This is the frame and one grip of locking C-clamp pliers. Datum: the moving jaw's pivot, +Y forward, X in the plane of the jaws.

1. The moving jaw, 6 mm thick, turns on a 7 mm pivot at (0, 0) with 9.5 kN.
2. The fixed jaw's root, 6.3 mm thick, enters from the front for brazing, with a 6 mm rivet at (14.3, 21.5). Its heel bears on the frame's outside at x 21.5, y 6.3 to 11.3.
3. A nut 14.4 mm across lies on the line x 7.3. Its groove, 12.4 mm across, runs from y −118.55 to −116.45. Thrust: 7.9 kN rearward.
4. A 6 mm thick link enters from −X. Its foot slides along x 7.3 from y −73 to −110, reaches 6.55 mm toward +X and presses there with 3.4 kN. A 12 mm cross-pin in the foot must hold it in.
5. A spring hook of 1 mm wire is held near (11, −60) against 40 N forward.
6. Sparks and dust; 100,000 a year.

One piece has to be a fork in front, a grip in the middle and a tube behind, so I press it from 2 mm sheet. 16MnCr5 forms soft and hardens in the quench later. At the pivot the cheeks bear 9,500 / (2 × 2 × 7) = 339 MPa.

The cheeks stand 6.4 mm apart: 0.2 mm a side for the moving jaw, 0.05 mm for brazing the fixed one. The back is open from y 12 forward to let the root in.

The trough is pressed open, then its rear is closed round the nut to 18.5 mm outside and 14.5 mm bore, with the end turned into the groove to take the thrust. A slot 6.6 mm wide at the bore passes the link but not its 12 mm pin. At the link's edges, 3 mm off centre, the bore is √(7.25² − 3²) = 6.6 mm deep, so the foot slides with 0.05 mm to spare.

A 4 mm wide tab, lanced from the back and bent 45 degrees inward, holds the spring.

CAD program (FreeCAD, mm):

```python
"""Fixed handle. Closed round the nut, here called the neck, or still open as it leaves the press."""

import FreeCAD as App
import Part
from FreeCAD import Vector
from math import cos, radians, sin, tan

A = Vector(0, 0, 0)
D = Vector(7.3, -81.5, 0)  # on the common axis of the nut and the tube
HOLE_PLAY = 0.1
BRAZE_GAP, SIDE_PLAY = 0.05, 0.2  # on each side of what is brazed, and of what turns between two cheeks
THROUGH = 300  # longer than any piece
PLATE = 6  # moving jaw and link
FORK = PLATE / 2 + SIDE_PLAY  # half the room between two cheeks
ROOT_RIVET = Vector(14.3, 21.5, 0)
SHEET = 2
CHEEK = FORK + SHEET
CROWN_ANGLE = 15  # half the span of the shallow arc between a channel's two corners
BACK_X, CORNER_R, TUBE_R, SHOULDER_R = 21.5, 4, 9.25, 2
FRONT_Y, CHEEK_Y, TUBE_Y, REAR_Y = 37, -4, -76, -118.5
CHEEK_EDGE_X, TROUGH_EDGE_X = -11, -3
WIDE_Y, STRAIGHT_Y, CURL_Y = -50, -62, -60  # where the trough is full width, its back is straight, its walls start to close
CURL = 63  # the lips leave a slot for the link
ROOT_SLOT_Y = 12  # from here forward the back is open for the fixed jaw
TAB_Y, TAB_L, TAB_W, TAB_R = -57, 11, 4, 1.8
TAB_ANGLE = 45  # the tab holds the spring, and is the forward stop of the link's foot
GROOVE_D = 12.4
FRAME_RIVET = (6, 9.5, 2.2, 2 * CHEEK)
JAW_RIVET = (7, *FRAME_RIVET[1:])


def polar(length, angle):
    return Vector(length * cos(radians(angle)), length * sin(radians(angle)), 0)


def ease(y, start, end):
    """Rises smoothly from 0 at start to 1 at end."""
    t = min(max((y - start) / (end - start), 0), 1)
    return t * t * (3 - 2 * t)


CHEEK_SIDE = [(CHEEK_EDGE_X, CHEEK_Y, 0), (-20, 21.5, 19), (3, 33.5, 40), (30, FRONT_Y, 0), (30, CHEEK_Y, 0)]
CHEEK_HOLES = [(A, JAW_RIVET[0] + HOLE_PLAY), (ROOT_RIVET, FRAME_RIVET[0] + HOLE_PLAY)]


def rounded(corners):
    """A face through corners (x, y, radius), the first of them sharp."""
    points = [Vector(x, y, 0) for x, y, _ in corners]
    edges, last = [], points[0]
    for i in range(1, len(points)):
        corner, radius = points[i], corners[i][2]
        if radius:
            back = (points[i - 1] - corner).normalize()
            ahead = (points[(i + 1) % len(points)] - corner).normalize()
            half = back.getAngle(ahead) / 2
            start = corner + back * (radius / tan(half))
            middle = corner + (back + ahead).normalize() * (radius / sin(half) - radius)
            end = corner + ahead * (radius / tan(half))
            edges += [Part.makeLine(last, start), Part.Arc(start, middle, end).toShape()]
            last = end
        else:
            edges.append(Part.makeLine(last, corner))
            last = corner
    edges.append(Part.makeLine(last, points[0]))
    return Part.Face(Part.Wire(edges))


def arch(half, corner, depth, curl=0, inset=0):
    """The points round a channel whose crown is at the origin and which opens to -X; its walls may curl inward.

    They run from lip to lip, and every second one lies between the ends of a line or arc.
    """
    flat = (half - corner) / sin(radians(CROWN_ANGLE))
    centre = Vector(-flat - corner, 0, 0) + polar(flat, CROWN_ANGLE)
    r, length = corner - inset, depth + centre.x
    shoulder, side = centre + polar(r, CROWN_ANGLE), centre + Vector(0, r, 0)
    if curl:
        radius = length / radians(curl)
        about = centre + Vector(0, corner - radius, 0)
        wall = [about + polar(radius - inset, 90 + a) for a in (curl / 2, curl)]
    else:
        wall = [side - Vector(length / 2, 0, 0), side - Vector(length, 0, 0)]
    near = [shoulder, centre + polar(r, 45), side, *wall]
    return [*(Vector(p.x, -p.y, 0) for p in near[::-1]), Vector(-inset, 0, 0), *near]


def trace(points, curl):
    """The edges along the points of an arch."""
    edges = []
    for i in range(1, len(points), 2):
        if not curl and i in (1, len(points) - 2):
            edges.append(Part.makeLine(points[i - 1], points[i + 1]))
        else:
            edges.append(Part.Arc(points[i - 1], points[i], points[i + 1]).toShape())
    return edges


def channel(sheet, plane, half, corner, depth, curl=0):
    """The section of a pressed channel on that plane."""
    outer = [plane.multVec(p) for p in arch(half, corner, depth, curl)]
    inner = [plane.multVec(p) for p in arch(half, corner, depth, curl, inset=sheet)[::-1]]
    return Part.Wire([
        *trace(outer, curl),
        Part.makeLine(outer[-1], inner[0]),
        *trace(inner, curl),
        Part.makeLine(inner[-1], outer[0]),
    ])


def trough_stations():
    """Plane, half width, corner radius, depth and curl of the fixed handle, from its cheeks to its tube."""
    for y in range(CHEEK_Y, TUBE_Y - 1, -4):
        back = BACK_X + (D.x + TUBE_R - BACK_X) * ease(y, CHEEK_Y, STRAIGHT_Y)
        half = CHEEK + (TUBE_R - CHEEK) * ease(y, CHEEK_Y, WIDE_Y)
        corner = CORNER_R + (TUBE_R - CORNER_R) * ease(y, CHEEK_Y, STRAIGHT_Y)
        edge = TROUGH_EDGE_X + (CHEEK_EDGE_X - TROUGH_EDGE_X) * max((y - CURL_Y) / (CHEEK_Y - CURL_Y), 0) ** 2
        closed = ease(y, CURL_Y, TUBE_Y)
        depth = (back - edge) * (1 - closed) + TUBE_R * (1 + radians(CURL)) * closed
        plane = App.Placement(Vector(back, y, 0), App.Rotation(Vector(1, 0, 0), 90))
        yield plane, half, corner, depth, CURL * closed


def tab(angle):
    """The outer face of the spring's tab, bent in so far."""
    outline = rounded([(0, -TAB_W / 2, 0), (0, TAB_W / 2, 0), (-TAB_L, TAB_W / 2, TAB_R), (-TAB_L, -TAB_W / 2, TAB_R)])
    outline.Placement = App.Placement(
        Vector(D.x + TUBE_R, TAB_Y, 0),
        App.Rotation(polar(1, 90 - angle), Vector(0, 0, 1), polar(1, -angle), "XYZ"),
    )
    return outline


stations = list(trough_stations())
sections = [channel(SHEET, *s) for s in stations]

# Cheeks, with the back opened for the fixed jaw
handle = Part.Face(channel(SHEET, *stations[0][:3], THROUGH)).extrude(Vector(0, FRONT_Y - CHEEK_Y, 0))
side = rounded(CHEEK_SIDE).translated(Vector(0, 0, -THROUGH)).extrude(Vector(0, 0, 2 * THROUGH))
root_slot = Part.makeBox(3 * CORNER_R, FRONT_Y, 2 * FORK, Vector(BACK_X - 1.5 * CORNER_R, ROOT_SLOT_Y, -FORK))
handle = handle.common(side).cut(root_slot).removeSplitter()
for at, d in CHEEK_HOLES:
    handle = handle.cut(Part.makeCylinder(d / 2, 2 * THROUGH, at - Vector(0, 0, THROUGH)))

# Trough and slotted tube
handle = handle.fuse(Part.makeLoft(sections, True, False, False, 8))
outer, bore, lip = D.x + TUBE_R, D.x + TUBE_R - SHEET, D.x + GROOVE_D / 2 + BRAZE_GAP
wall = rounded([(bore, TUBE_Y, 0), (bore, REAR_Y + SHEET, 0), (lip, REAR_Y + SHEET, 0), (lip, REAR_Y, 0), (outer, REAR_Y, SHOULDER_R), (outer, TUBE_Y, 0)])
axis = Vector(0, 1, 0)
tube = wall.rotated(D, axis, -90 - CURL).revolve(D, axis, 180 + 2 * CURL)
handle = handle.fuse(tube)

# Spring tab, lanced from the back
handle = handle.cut(tab(0).translated(Vector(-2 * SHEET, 0, 0)).extrude(Vector(4 * SHEET, 0, 0)))
handle = handle.fuse(tab(TAB_ANGLE).extrude(polar(-SHEET, -TAB_ANGLE)))

result = handle
Part.show(result)
```
